- In a small slip clutch, this part presses a friction lining against a gear wheel and turns with the hub.
- Hub: 15.95 mm round with two flats 14 mm apart; the part must slide on it as the lining wears.
- One side: the lining, 17 to 31 mm in diameter.
- Other side: a disc spring 31.5 mm outside, bearing on its outer rim with 2,040 N.
- Bore of the room round it: 37 mm.
- It takes half the slip torque, 3 N m.
- Greased, enclosed; 5,000 a year.

Nothing here needs a third dimension, so the plate is laser-cut from C45 sheet and tumbled to take off the burrs.

The springs push at the rim while the lining reaches in to 17 mm, so the plate has to spread the force inward. It is 2.5 mm thick for that. At 32 mm across it covers both the lining and the spring's edge, and leaves 2.5 mm to the wall of the room.

The hole copies the hub's outline with clearance: 16.3 round and 14.3 across the flats. That 0.3 to 0.35 mm lets the plate slide and tilt until it lies flat on the lining. Torque passes at the ends of the flats, about 7.1 mm apart once the hub has turned through its play: 3 / 0.0071 = 420 N at each, little for this steel.

The model, in FreeCAD:

```python
"""Pressure plate."""

import math

import FreeCAD as App
import Part
from FreeCAD import Vector

HUB_D = 16
HUB_FLATS = 14
PRESSURE_D = 32
PRESSURE_T = 2.5
PLATE_HOLE_D, PLATE_HOLE_FLATS = HUB_D + 0.3, HUB_FLATS + 0.3

plate = Part.makeCylinder(PRESSURE_D / 2, PRESSURE_T)

# Round hole with two flats, parallel to X
r = PLATE_HOLE_D / 2
y = PLATE_HOLE_FLATS / 2
x = math.sqrt(r**2 - y**2)
hole = Part.Wire([
    Part.LineSegment(Vector(-x, -y, 0), Vector(x, -y, 0)).toShape(),
    Part.Arc(Vector(x, -y, 0), Vector(r, 0, 0), Vector(x, y, 0)).toShape(),
    Part.LineSegment(Vector(x, y, 0), Vector(-x, y, 0)).toShape(),
    Part.Arc(Vector(-x, y, 0), Vector(-r, 0, 0), Vector(-x, -y, 0)).toShape(),
])
plate = plate.cut(Part.Face(hole).extrude(Vector(0, 0, PRESSURE_T)))

result = plate
Part.show(result)
```
